Each engine foot is a tall angle that hangs from the side of the block and stands on a rubber mount. Two stiffeners per foot, one near each edge, should stop the upright from flexing.

Datum: the inside corner of the angle, where upright and shelf would meet if there were no bend.
- Angle: 110 wide, 10 thick, inside bend radius 15.
- Shelf: 60 long from the corner. The mount's M12 bolt is 33 out, in the middle of the width.
- Upright: 277 high. Its lower M12 bolts to the block are 204 up, 27 to each side of the middle. A socket must reach all bolts.

Load per foot: engine and alternator weigh 630 kg on four mounts. Twice that weight, plus 311 N m of reaction as the engine runs up, across a track of 356, gives 630 x 9.81 x 2 / 4 + 311 / 0.356 / 2 = 3.5 kN upward. It vibrates, and oil may drip on it. Make 1,200 a year.

The mount pushes up 38 mm from the middle of the upright's thickness, which bends it with 3.5 kN x 38 mm = 133 N m. Beside the two bolt holes 83 x 10 remain, with a modulus of 1,383 mm³. They would see 96 MPa, which they can bear. Stiffness is the trouble: over the 204 mm below the bolts the bare plate would bow sideways by 133,000 x 204² / (2 x 210,000 x 9,167) = 1.4 mm.

So the gusset is a tall triangle, 60 along the shelf and 190 up the upright. It ends 14 below the lower bolts' axes and leaves little of the plate unsupported. Both tips are 6 wide instead of sharp, which leaves metal for the weld to run out on.

The corner is cut off by 16 x 16 to clear the bend's radius of 15.

It is 6 mm S235, laser cut, tumbled, welded in and powder coated with the foot. A flat piece has no hand, so one shape fits all four places.

The part in OpenSCAD (millimetres):

```openscad
// Foot gusset.

$fn = 96;

BLOCK_Y = 135;
FOOT_T = 10;
FOOT_Y = 205;
GUSSET_T = 6;

toe = FOOT_Y - BLOCK_Y - FOOT_T;

// Extrudes a (y, z) sketch along X.
module pad_x(start, end) {
    translate([start, 0, 0])
        rotate([90, 0, 90])
            linear_extrude(height = end - start)
                children();
}

pad_x(-GUSSET_T / 2, GUSSET_T / 2)
    polygon([[16, 0], [toe, 0], [toe, 6], [6, 190], [0, 190], [0, 16]]);
```
